- Closes the lower end of a water jacket round a furnace's exhaust pipe, and steadies pipe and jacket on the lid.
- Pipe: 21.3 mm, stainless, upright through the centre.
- Jacket: stainless tube, 42.4 mm outside and 37.2 mm inside, about 400 mm tall, standing on this part.
- Lid top: flat steel plate with a slot for the pipe, 23.3 mm wide. From the cold pipe's axis the slot reaches 11.7 mm toward the lid's centre and 17.7 mm away from it.
- Motion: heat carries the pipe about 5 mm outward along the slot in each batch. This part slides with it on the plate.
- Water at 2 bar above.
- 25 a year.

The foot is a lid for the water and a sliding shoe at once, and a flat ring serves for both. It is laser-cut from 4.76 mm stainless 304, which welds to pipe and jacket and doesn't rust in the water.

The outside diameter of 60 mm follows from the slot. With the pipe cold, the ring overlaps the slot's outer end by 12 mm. With the pipe 5 mm further out, it still overlaps the inner end by 13 mm. So there is plate under it all round at both ends of its travel, and it can't tip into the slot. A ring no wider than the jacket would overlap the outer end by only 3.5 mm. The extra width also leaves a ledge of 8.8 mm outside the jacket for the weld.

The 21.6 mm bore leaves 0.3 mm on the pipe's diameter for welding. Inside the jacket the water bends the free 7.8 mm of ring at no more than 0.2 × 7.8² × 3 / 4.76² = 1.6 MPa.

The part in CadQuery (millimetres):

```python
"""Jacket foot. Closes the exhaust's jacket below, and steadies it as it slides on the lid top."""

import cadquery as cq

T5 = 4.76
FIT_UP = 0.3  # play on a cut, drawn or turned diameter that is welded
PIPE_D = 21.3
EXHAUST_FOOT_D = 60

result = (
    cq.Workplane("XY")
    .circle(EXHAUST_FOOT_D / 2)
    .circle((PIPE_D + FIT_UP) / 2)
    .extrude(T5)
)
```
